Under a quadcopter's nose a camera tilts between two cheeks. This part is the lower half of the cheeks and of the box behind them; a lid closes it at the height of the tilt axis. Millimetres from that axis.

- Camera: 7.6 trunnions, ending at x ±15.2. A cap on each cheek, 18 across, has lugs 4 wide above and below the axis, at x ±17.7 to ±18.7 and reaching 9.9 from it; one cap takes the tilt servo's 15 mN·m without play.
- Lid screws, 1.4 x 8, from above: x ±16.5, 7 ahead, heads seated 4.5 above, and x ±16.3, 19 behind, heads 2.4 above.
- Hull: bay 35.7 wide, ending 71.6 behind; 1.7 mm screws from above at x ±14.4, 48.4 and 65.6 behind.
- Video board, 31 x 23, 1.5 W: underside 4.4 below, 1.4 mm screws at x −12.5, 28 behind, and x 12.5, 43 behind.
- Heat spreader, 20 x 29 x 0.3, stuck under the board's shield: underside 6.5 below, from 37.2 to 66.2 behind; its rear end rests on this part.
- Memory card, 11 wide, leaves toward +x, the right as one faces the nose, 29 behind.
- Flow camera, 8 x 8 with a 6 lens, looks down 32 behind.
- 60,000 a year.

Splitting the box at the tilt axis lets the camera be laid in with its trunnions whole, and lets both halves draw straight from their moulds. This half is ABS with 1 mm walls. In the front end of each cheek a 3.2 mm boss, joined to the inner wall, takes the lid screw; filled solid, that end would be nearly 5 mm thick, and would sink and cool slowly. The boss's hole runs on 2.5 mm below the screw's point, so that its foot isn't a lump either.

The half bores are 7.8 mm, 0.2 mm over the trunnions. Outside them lie seats for the caps, with pockets exactly as wide as the lugs, so the servo has no lost motion.

The box is 34.8 mm wide and its floor lies 11 mm under the axis. Bosses rise from the floor to the board, to the lid and to the hull's four screws, which clamp lid and tray together. The rear two of these four reach to 0.2 mm from the rear wall and would shut off a corner pocket 0.5 mm wide, too thin for the mould's steel; so that corner is filled solid, and the fill runs on along the wall to where boss and wall are about 1 mm apart. It leaves 3 mm of plastic between the screw's hole and the box's outer corner, which may sink slightly there.

A frame 2.5 mm high locates the flow camera over a 6.4 mm hole. Behind it five louvres, 1.2 x 15 mm, let air up to the warm board's heat spreader, whose rear end rests on two posts. Rows of 1.6 mm holes run down each side. The right wall has a notch for the card, 11.9 mm at its top, with leaning edges where the mould halves shut.

The model, in CadQuery:

```python
"""Camera tray, in the aircraft's coordinates: the tilt axis lies along x at y = -107, z = 36; the nose points to -y, up is +z, and right means +x."""

from math import cos, radians, sin, tan
import cadquery as cq

WALL = 1
DRAFT = 1
PLAY = 0.1
PILOT = 1.4
BOSS = 4
SMALL_PILOT = 1.15
SMALL_BOSS = 3.2
RIB, CORNER_R = 1, 0.5  # where two walls meet, the inside corner is rounded with half a wall
SHUT_OFF = 3.5  # the lean of a notch's edges where the two halves of a mould shut on each other beside them
TILT_Y, TILT_Z = -107, 36
TRUNNION_D = 7.6
TRUNNION_PLAY = 0.2
CHEEK_R, CHEEK_X, CHEEK_REAR = 11, (13.9, 19.9), -84
CAP_D, CAP_X, LUG_WIDE, LUG_X, LUG_POCKET_R = 18, (18.7, 23.2), 4, (17.7, 18.7), 10.1
TRAY_HALF, TRAY_Y = 17.4, (-95.2, -38)
CHEEK_SCREWS = [(16.5, -114, 40.5), (16.3, -88, 38.4)]  # x, y and height of the seat
MOUNT_SCREWS = [(14.4, -58.6), (14.4, -41.4)]
FLOW_Y = -75
FLOW_SIDE = 8
FLOW_LENS = 6
PLATE_HOLE, PLATE_PITCH, PLATE_ROWS = 1.6, 7.5, [(13, -85.5, 5), (8.3, -78, 5)]  # rows: x, first y and count
LOUVRE, LOUVRE_Y, LOUVRE_PITCH, LOUVRES = (1.2, 15), -57.5, 2.6, 5
PLATE_SLIT, PLATE_SLIT_X, PLATE_GROOVE, PLATE_GROOVE_Y, FLOW_BEZEL = (1.2, 3), 4.5, (20, 1.2, 0.3), -86, 8.6
VIDEO_BOARD = (31, 23, 1)
VIDEO_Z = 31.6
VIDEO_SCREWS = [(-12.5, -79), (12.5, -64)]
CARD_Y = -77.9
CARD_GAP = 0.15
CARD_NOTCH = 11.9
SHIELD = (16, 7, 1.8)
SPREADER = (20, 29, 0.3)
SPREADER_Y = -55.3
TRAY_Z = TILT_Z - CHEEK_R
CARD_Z = VIDEO_Z + VIDEO_BOARD[2] + 0.3
SPREADER_Z = VIDEO_Z - SHIELD[2] - SPREADER[2]


def slope(angle):
    return tan(radians(angle))


def pair(*spots):
    """Each spot on the right, then on the left."""
    return [(side * x, *rest) for x, *rest in spots for side in (1, -1)]


def pad(x, y, z0, z1, lean=0.6):
    """A rib or window between two values of x and y at z0, narrowing toward z1; a negative lean widens it."""
    spread = 2 * abs(z1 - z0) * slope(max(-lean, 0))
    if lean < 0:  # drawn from its wide end
        z0, z1 = z1, z0
    return (
        cq.Workplane("XY", origin=(sum(x) / 2, sum(y) / 2, z0))
        .rect(abs(x[1] - x[0]) + spread, abs(y[1] - y[0]) + spread)
        .extrude(z1 - z0, taper=abs(lean))
    )


def posts(spots, d, z0, z1, lean=0.6):
    """Bosses or cored holes, d across at z0 and narrowing toward z1; a negative lean widens them."""
    high = abs(z1 - z0)
    cone = cq.Solid.makeCone(d / 2, d / 2 - high * slope(lean), high, cq.Vector(0, 0, z0), cq.Vector(0, 0, z1 - z0))
    return cq.Workplane("XY").pushPoints(spots).eachpoint(lambda loc: cone.moved(loc))


def rounded(wide, long, high, radius, at):
    """An upright block with rounded corners, standing on the point at."""
    return cq.Workplane("XY", origin=at).rect(wide, long).extrude(high).edges("|Z").fillet(radius)


def both(shape):
    return shape.mirror("YZ", union=True)


def yoke_skin(inset):
    """The lower half of both cheeks, with the tray."""
    r, rear = CHEEK_R - inset, CHEEK_REAR - inset
    cheek = (
        cq.Workplane("YZ")
        .moveTo(TILT_Y - r, TILT_Z)
        .threePointArc((TILT_Y - r * cos(radians(45)), TILT_Z - r * sin(radians(45))), (TILT_Y, TILT_Z - r))
        .lineTo(rear, TILT_Z - r)
        .lineTo(rear, TILT_Z)
        .close()
        .extrude(25)
        .intersect(pad((CHEEK_X[0] + inset, CHEEK_X[1] - inset), (TILT_Y - 15, rear - 0.01), TILT_Z, TILT_Z - 12))
    )
    outline = (
        cq.Sketch()
        .rect(2 * (TRAY_HALF - inset), TRAY_Y[1] - TRAY_Y[0] - 2 * inset)
        .vertices()
        .fillet(2 - inset)
    )
    tub = (
        cq.Workplane("XY", origin=(0, sum(TRAY_Y) / 2, TILT_Z))
        .placeSketch(outline)
        .extrude(TRAY_Z + inset - TILT_Z, taper=DRAFT)
    )
    return both(cheek).union(tub)


def eased_room():
    """The room inside the moulding, with every outside corner rounded but those of its open side."""

    def is_corner(edge):
        c = edge.Center()
        if c.z < TRAY_Z + WALL + 0.01:
            return abs(c.y - TILT_Y) > 0.1  # the cheek's round front runs smoothly into the floor here
        return c.z < TILT_Z - 1 and (c.y < TILT_Y - 1 or abs(c.x) > CHEEK_X[1] - 1.5)

    return yoke_skin(WALL).edges().filter(is_corner).fillet(CORNER_R)


def cheek_bores():
    """Trunnion bearings, and the seats of the caps with a pocket for each lug."""
    bearing = (
        cq.Workplane("YZ", origin=(CHEEK_X[0] - 1, TILT_Y, TILT_Z))
        .circle((TRUNNION_D + TRUNNION_PLAY) / 2)
        .extrude(3)
    )
    cap_seat = (
        cq.Workplane("YZ", origin=(CAP_X[0] - 0.05, TILT_Y, TILT_Z))
        .circle(CAP_D / 2 + PLAY)
        .extrude(CHEEK_X[1] + 1 - CAP_X[0] + 0.05)
    )
    # No wider than a lug, so that the servo has no lost motion.
    lug_room = cq.Workplane("XY", origin=(0, TILT_Y, TILT_Z)).box(60, LUG_WIDE, 40)
    lug_pocket = (
        cq.Workplane("YZ", origin=(LUG_X[0] - 0.05, TILT_Y, TILT_Z))
        .circle(LUG_POCKET_R)
        .extrude(LUG_X[1] - LUG_X[0] + 0.1)
        .intersect(lug_room)
    )
    return both(cap_seat.union(lug_pocket).union(bearing))


def lug_seats():
    seat = cq.Workplane("XY", origin=(LUG_X[0] - 1.1, TILT_Y, TRAY_Z)).box(
        CHEEK_X[1] - 0.6 - (LUG_X[0] - 1.1), 6.4, CHEEK_R - 8.2, centered=(False, True, False)
    )
    return both(seat)


def plate_holes():
    """The pattern of the belly plate: round holes down each side, louvre slots behind the flow camera, a groove ahead of it and two slits in the rear edge."""
    plate = cq.Workplane("XY", origin=(0, 0, TRAY_Z))
    spots = pair(*[(x, y + PLATE_PITCH * k) for x, y, count in PLATE_ROWS for k in range(count)])
    holes = plate.pushPoints(spots).circle(PLATE_HOLE / 2).extrude(WALL)
    louvres = (
        plate.pushPoints([(LOUVRE_PITCH * (k - LOUVRES // 2), LOUVRE_Y) for k in range(LOUVRES)])
        .slot2D(LOUVRE[1], LOUVRE[0], 90)
        .extrude(WALL)
    )
    slits = (
        plate.pushPoints(pair((PLATE_SLIT_X, TRAY_Y[1])))
        .slot2D(2 * PLATE_SLIT[1], PLATE_SLIT[0], 90)
        .extrude(WALL)
    )
    groove = plate.center(0, PLATE_GROOVE_Y).slot2D(PLATE_GROOVE[0], PLATE_GROOVE[1]).extrude(PLATE_GROOVE[2])
    return [holes, louvres, slits, groove]


def card_slot():
    """The notch in the tray's wall, with a lead-in on its sill."""
    y, sill = (CARD_Y - CARD_NOTCH / 2, CARD_Y + CARD_NOTCH / 2), CARD_Z - CARD_GAP
    lead_in = TRAY_HALF - 0.5
    below = (
        cq.Workplane("XZ")
        .polyline([(0, TRAY_Z), (0, sill), (lead_in, sill), (lead_in + (sill - TRAY_Z) / 0.8, TRAY_Z)])
        .close()
        .extrude(100)
    )
    return pad((TRAY_HALF - 3, TRAY_HALF + 0.6), y, TILT_Z, sill - 0.6, SHUT_OFF).cut(below)


def make_camera_tray():
    floor = TRAY_Z + WALL
    (front_x, front_y, front_seat), (rear_x, rear_y, _) = CHEEK_SCREWS
    mount_x, mount_y = MOUNT_SCREWS[-1]

    flow_frame = rounded(FLOW_SIDE + 2.2, FLOW_SIDE + 2.2, WALL + 2.5, 1, (0, FLOW_Y, TRAY_Z))
    flow_room = (
        cq.Workplane("XY", origin=(0, FLOW_Y, floor)).rect(FLOW_SIDE + 0.2, FLOW_SIDE + 0.2).extrude(2.5)
    )
    inside = (
        flow_frame.cut(flow_room)
        .union(posts(pair((front_x, front_y), (rear_x, rear_y)), SMALL_BOSS, TILT_Z, TRAY_Z, -0.6))
        # joins the front boss to the cheek's inner wall
        .union(both(pad((CHEEK_X[0], front_x), (front_y - 1.4, front_y + 1.4), TILT_Z, TRAY_Z, -0.6)))
        .union(both(pad((rear_x, CHEEK_X[1]), (rear_y - RIB / 2, rear_y + RIB / 2), TILT_Z, TRAY_Z, -0.5)))
        .union(posts(pair(*MOUNT_SCREWS), BOSS + 0.4, TILT_Z, TRAY_Z, -0.6))
        # fills the corner behind the rear boss, too narrow for mould steel
        .union(both(pad((mount_x - 1.8, TRAY_HALF), (mount_y + 0.5, TRAY_Y[1]), TILT_Z, TRAY_Z, -0.6)))
        .union(posts(VIDEO_SCREWS, SMALL_BOSS, VIDEO_Z, TRAY_Z, -0.6))
        .union(posts(pair((SPREADER[0] / 2 - 2, SPREADER_Y + SPREADER[1] / 2 - 2)), 2, SPREADER_Z, TRAY_Z, -0.6))
        .union(
            rounded(
                PLATE_GROOVE[0] + 1.6, PLATE_GROOVE[1] + 1.6, WALL + PLATE_GROOVE[2], 1, (0, PLATE_GROOVE_Y, TRAY_Z)
            )
        )
        .union(lug_seats())
        .intersect(yoke_skin(WALL / 2))
    )

    def between_cheek_and_tray(edge):
        c = edge.Center()
        return abs(c.y - TRAY_Y[0]) < 0.2 and 10 < abs(c.x) < TRAY_HALF

    def round_flow_frame(edge):
        c = edge.Center()
        return abs(c.z - floor) < 0.01 and FLOW_SIDE / 2 + 0.5 < max(abs(c.x), abs(c.y - FLOW_Y)) < FLOW_SIDE / 2 + 1.2

    tray = (
        yoke_skin(0)
        .edges()
        .filter(between_cheek_and_tray)
        .fillet(CORNER_R)
        .cut(eased_room())
        .union(inside)
    )
    tray = tray.edges().filter(round_flow_frame).fillet(CORNER_R)

    # the raised frame and bezel round the flow camera
    raised = rounded(13.4, 14, 0.4, 2, (0, FLOW_Y - 1, TRAY_Z - 0.4)).cut(
        rounded(11.4, 12, 0.4, 1, (0, FLOW_Y - 1, TRAY_Z - 0.4))
    )
    bezel = cq.Workplane("XY", origin=(0, FLOW_Y, TRAY_Z - 0.4)).circle(FLOW_BEZEL / 2).extrude(0.4)
    tray = tray.union(raised).union(bezel)

    lens = cq.Workplane("XY", origin=(0, FLOW_Y, TRAY_Z - 1)).circle((FLOW_LENS + 0.4) / 2).extrude(1 + WALL)
    for opening in [cheek_bores(), *plate_holes(), card_slot(), lens]:
        tray = tray.cut(opening)

    return (
        tray.cut(posts(pair((front_x, front_y)), SMALL_PILOT, TILT_Z, front_seat - 10.5, 0.5))
        .cut(posts(pair((rear_x, rear_y)), SMALL_PILOT, TILT_Z, floor + 0.5, 0.5))
        .cut(posts(pair(*MOUNT_SCREWS), PILOT, TILT_Z, floor + 0.3, 0.5))
        .cut(posts(VIDEO_SCREWS, SMALL_PILOT, VIDEO_Z, floor + 0.3))
    )


result = make_camera_tray()
```
